In a small walking toy this shaft turns two cranks, half a turn apart, and carries a slip clutch between them. Measured from the gearbox's middle, it runs in 4.15 mm bores in walls that start 7.7 mm to the right and 9.7 mm to the left and end at 11 mm; each crank has a 2.8 mm square socket with one corner filled in at 1.3 mm from the axis, reaching from 11.3 to 23.5 mm and 0.06 mm tight over its outer 5 mm, where it is pressed on. A loose gear with a 4.1 mm bore is pushed to the left by a spring of 5.6 mm outside diameter, which gives 6.3 N between −6.2 and 2.5 mm, against a 1.5 × 6 steel pin across the shaft at 8.45 mm, which stands out 2.2 mm on one side only, toward the left crank's pin; the clutch slips at 40 mN m, but one leg forced against the other puts 0.7 N m through the shaft, and 400,000 are needed a year.

At 400,000 a year, turning the shaft and milling its squares would waste time and metal. I head it from 4 mm steel wire, then trim one square, drill and ream the cross hole and plate it with nickel.

A 2.8 mm square is 3.96 mm over its corners, so it just fits inside the wire. At 0.7 N m its shear is 700 / (0.208 × 2.8³) = 153 MPa, which cold-worked steel carries. Each square has one corner cut off, and the two cuts face opposite ways, so the cranks can only go on half a turn apart.

The spring needs a seat, so the die forms a collar 6 mm across and 1 mm thick at −6.2 mm. It stays 0.5 mm clear of the gearbox wall.

The cross hole is 1.48 mm, about 0.02 mm tight on the pin, and lies in line with the cut corners. It is open at both ends, so it fixes the clutch's timing to the cranks only to within half a turn. The pin must stand out on the side of the left square's cut corner, so it is pressed in on a jig that takes that square one way only.

The part in FreeCAD (millimetres):

```python
"""Crankshaft."""

import math
import FreeCAD as App
import Part
from FreeCAD import Vector

SHAFT_D = 4
SHAFT_HALF = 23.5
JOURNAL_HALF = 11.1
SHAFT_SQUARE, SHAFT_KEY = 2.8, 1.3  # bears 50 N at one paw against the other; a corner is cut off, so that a crank fits one way only
OUTPUT_T = 3
OUTPUT_Z = 6.8
CLUTCH_PIN_D = 1.5
CLUTCH_LIFT = 0.6
CLUTCH_HOLE = 1.48  # reamed: a press fit for the ISO 2338 m6 pin
SHAFT_COLLAR_D, SHAFT_COLLAR_T, SHAFT_COLLAR_Z = 6, 1, -6.2
CLUTCH_PIN_Z = OUTPUT_Z + OUTPUT_T / 2 + CLUTCH_PIN_D / 2 - CLUTCH_LIFT


def keyed_square():
    """The section of a shaft's left end; the cut corner points at the crank pin."""
    corner = SHAFT_SQUARE / math.sqrt(2)
    return [(SHAFT_KEY, SHAFT_KEY - corner), (SHAFT_KEY, corner - SHAFT_KEY), (0, corner), (-corner, 0), (0, -corner)]


shaft = Part.makeCylinder(SHAFT_D / 2, 2 * JOURNAL_HALF, Vector(0, 0, -JOURNAL_HALF))
collar = Part.makeCylinder(SHAFT_COLLAR_D / 2, SHAFT_COLLAR_T, Vector(0, 0, SHAFT_COLLAR_Z - SHAFT_COLLAR_T))

points = [Vector(x, y, 0) for x, y in keyed_square()]
key = Part.Face(Part.makePolygon(points + points[:1])).extrude(Vector(0, 0, SHAFT_HALF))
other_key = key.rotated(Vector(0, 0, 0), Vector(0, 1, 0), 180)  # the two keys lie half a turn apart
shaft = shaft.multiFuse([collar, key, other_key]).removeSplitter()

pin_hole = Part.makeCylinder(CLUTCH_HOLE / 2, 2 * SHAFT_D, Vector(-SHAFT_D, 0, CLUTCH_PIN_Z), Vector(1, 0, 0))
shaft = shaft.cut(pin_hole)

result = shaft
Part.show(result)
```
